At both ends of a boom saddle's climb, something on the saddle must meet a solid stop on one side of the column and trip a limit switch on the other; four identical pieces, 240 a year, should do both jobs. Take x from the column's centre plane and y from the saddle's back face towards the column: the saddle is a 25.4 mm plate with M10 threads in its horizontal edge at x = 215 and 285, y = −12.7. The column's side lies at x = 170, its guide rail reaches out to x = 205 between y = 29 and 48, the stop is a 32 mm hexagon bar from x = 170 to 200 at y = 104 that may push with 14 kN, and the switch, over the same x, needs a steel edge 3 mm off its face at y = 125. On the stop's side a welded rib will brace the piece against the saddle.

The piece has to reach round the rail, so it is a flat hook cut from 19.05 mm plate and bolted to the saddle's edge through two 11 mm holes. The rib keeps a stop from prying these bolts out. Its throat starts at x = 215, which clears the rail by 10 mm, and its nose comes back to x = 176, 6 mm from the column. That gives the stop 24 mm of overlap.

The weakest section is the 90 mm neck beside the rail, 87 mm from the stop. Leaving out the rib's help, bending there is 14,000 × 87/5,420 = 225 MPa, and because the stop sits off to one side, twist adds 108 MPa of shear. Together they make about 293 MPa. I choose S355, which stays below its yield even then.

The straight rear edge lies at y = 122, 3 mm from the switch. The outline works either way up, so one cut part serves all four corners.

The part in build123d (millimetres):

```python
"""Striker. Reaches round the rail to the lift stops and limit switches.

Here y runs from the column's axis, so the saddle's back face lies at y = -147.
"""

from build123d import *

CLEAR = {3: 3.4, 4: 4.5, 5: 5.5, 6: 6.6, 8: 9, 10: 11, 12: 13.5, 16: 17.5, 20: 24}  # ISO 273
COL_W = 340
COL_FACE_W = 360
RAIL_W = 25.4
SADDLE_T = 25.4
SADDLE_BACK = -147
SADDLE_FRONT = SADDLE_BACK - SADDLE_T
STRIKER_T, STRIKER_BACK, STRIKER_BOLT_X = 19.05, -25, (215, 285)


def holes(d, *points):
    with Locations(*points or [(0, 0)]):
        Hole(d / 2)


def sheet(outline, thickness):
    with BuildSketch() as flat:
        Polygon(*outline, align=None)
    extrude(flat.sketch, amount=thickness)


inner, clear = COL_W / 2 + 6, COL_FACE_W / 2 + RAIL_W + 10
with BuildPart() as p:
    sheet([(195, SADDLE_FRONT), (305, SADDLE_FRONT), (305, STRIKER_BACK - 10), (295, STRIKER_BACK), (inner, STRIKER_BACK),
           (inner, -70), (clear, -85), (clear, -130), (195, SADDLE_BACK + 5)], STRIKER_T)
    holes(CLEAR[10], *[(x, SADDLE_BACK - SADDLE_T / 2) for x in STRIKER_BOLT_X])

result = p.part
```
